At 18,000 a year, this is the hard inside of a mecanum wheel's roller. It spins without grease on a fixed steel pin of 2.95 mm diameter between two flat plastic faces 43.4 mm apart, and carries a soft barrel-shaped tread, moulded onto it, that is 38.8 mm long, 18 mm across at the middle and 13.75 at the ends. It bears 100 N standing and 47 N when turning at about 1,000 rpm, with end thrusts of up to 50 N against either face, on dusty classroom floors.

Running dry on steel points to polyamide, and PA6 also bonds with suitable soft treads. The turning load gives 47 / (2.95 × 42.8) = 0.37 MPa at 0.15 m/s, a product of about 0.06 MPa m/s, which dry PA6 bears in short runs. No bush or ball bearing is needed, which matters at this number.

The bore is 3.2 mm, so dust and moisture swelling don't jam it, and both ends are chamfered to lead the pin in. The core is 42.8 mm long, 0.3 mm clear of each face. Collars of 10.8 mm, 2 mm wide, take the thrust, so the soft tread never rubs on the faces.

Between them the body is 9 mm across, with four ribs of 11.5 mm that key the tread against creeping sideways. The mould splits along the length, and two core pins meet in the middle of the bore.

CAD program (build123d, mm):

```python
"""Roller core. A ribbed spool that runs on the pin; its collars show at both ends of the tread."""

from build123d import *

LEAD_IN = 0.4
TREAD_L = 38.8
CORE_L = 42.8
CORE_D = 9
COLLAR_D = 10.8
SEAM_W, SEAM_DEPTH = 0.4, 0.15  # the fine line round each collar
RIBS, RIB_PITCH, RIB_D, RIB_W = 4, 8.5, 11.5, 1.6  # key the tread to the core
CORE_BORE = 3.2


def seam(r, z):
    """A fine V groove round a body of radius r about Z."""
    with BuildPart() as groove:
        with BuildSketch(Plane.XZ):
            Polygon((r - SEAM_DEPTH, z), (r + SEAM_DEPTH, z - SEAM_W), (r + SEAM_DEPTH, z + SEAM_W), align=None)
        revolve(axis=Axis.Z)
    return groove.part


def core_ribs():
    with BuildPart() as ribs:
        with Locations(*[(0, 0, (k - (RIBS - 1) / 2) * RIB_PITCH) for k in range(RIBS)]):
            Cylinder(RIB_D / 2, RIB_W)
    return ribs.part


with BuildPart() as core:
    Cylinder(COLLAR_D / 2, CORE_L)
    chamfer(core.edges().filter_by(GeomType.CIRCLE), 0.3)
    with BuildSketch():
        Circle(COLLAR_D)
        Circle(CORE_D / 2, mode=Mode.SUBTRACT)
    extrude(amount=TREAD_L / 2, both=True, mode=Mode.SUBTRACT)
    add(core_ribs())
    for side in (-1, 1):
        add(seam(COLLAR_D / 2, side * (TREAD_L + CORE_L) / 4), mode=Mode.SUBTRACT)
    Cylinder(CORE_BORE / 2, CORE_L, mode=Mode.SUBTRACT)
    chamfer(core.edges().filter_by(GeomType.CIRCLE).group_by(SortBy.RADIUS)[0], LEAD_IN)

result = core.part
```
